Four 3 mm steel balls roll in a row between a fixed guide and a sliding gripper finger, and this piece spaces them and keeps them together while the row is fitted. The two faces stand 0.9 mm apart, with a raceway in each, 2.9 mm wide at the face. Measured from the row's centre line, there is 3.3 mm of room on one side and 5 mm on the other. Stops on the finger catch the end balls, so the row may be no longer than 14.4 mm over its balls; the stops reach to within 0.85 mm of the mid-plane of the gap, and the piece must pass over them. It carries no load and runs in grease, moving 2.5 mm with the balls. With four in each gripper, 1,200 are needed a year.

The balls need spacing but no strength, and they should snap in by hand. That suits a flexible plastic, moulded in PA6. Cutting such thin snap pockets one by one would be slow at 1,200 a year.

A flat band, 15.6 × 5 × 0.6 mm, runs in the 0.9 mm gap with 0.15 mm free on each face. Along its middle a rib, 1.3 mm high, reaches a little way into the raceways. Its pockets are parts of a 3.1 mm sphere. At the rib's surfaces they close to 2.8 mm, so a 3 mm ball snaps in and stays.

The pitch is 3.7 mm, which makes the row 3 × 3.7 + 3 = 14.1 mm long, inside the 14.4 mm allowed. Between neighbouring pockets 0.6 mm of nylon remains. The rib's half height of 0.65 mm clears the stops.

The mould parts at the middle plane, is gated at one end, and the pockets spring off its cores.

CAD program (FreeCAD, mm):

```python
"""Ball cage. A band that runs in the gap between guide and finger, and a rib inside the raceways whose cups keep the balls."""

import FreeCAD as App
import Part
from FreeCAD import Vector

BALLS_IN_ROW = 4
BALL_PITCH = 3.7
CAGE_L, CAGE_W, CAGE_T, CAGE_R = 15.6, 5, 0.6, 0.8
CAGE_RIB_W, CAGE_RIB_H, CAGE_POCKET_D = 1.4, 1.3, 3.1  # the rib closes to 2.8 over each ball, which snaps in
CAGE_POCKETS = [(k - (BALLS_IN_ROW - 1) / 2) * BALL_PITCH for k in range(BALLS_IN_ROW)]

band = Part.makeBox(CAGE_L, CAGE_W, CAGE_T, Vector(-CAGE_L / 2, -CAGE_W / 2, -CAGE_T / 2))
band = band.makeFillet(CAGE_R, [e for e in band.Edges if e.BoundBox.ZLength > CAGE_T / 2])
rib = Part.makeBox(CAGE_L, CAGE_RIB_W, CAGE_RIB_H, Vector(-CAGE_L / 2, -CAGE_RIB_W / 2, -CAGE_RIB_H / 2))
cage = band.fuse(rib).removeSplitter()

for x in CAGE_POCKETS:
    pocket = Part.makeSphere(CAGE_POCKET_D / 2)
    pocket.Placement = App.Placement(Vector(x, 0, 0), App.Rotation(Vector(0, 0, 1), 90))
    cage = cage.cut(pocket)

result = cage
Part.show(result)
```
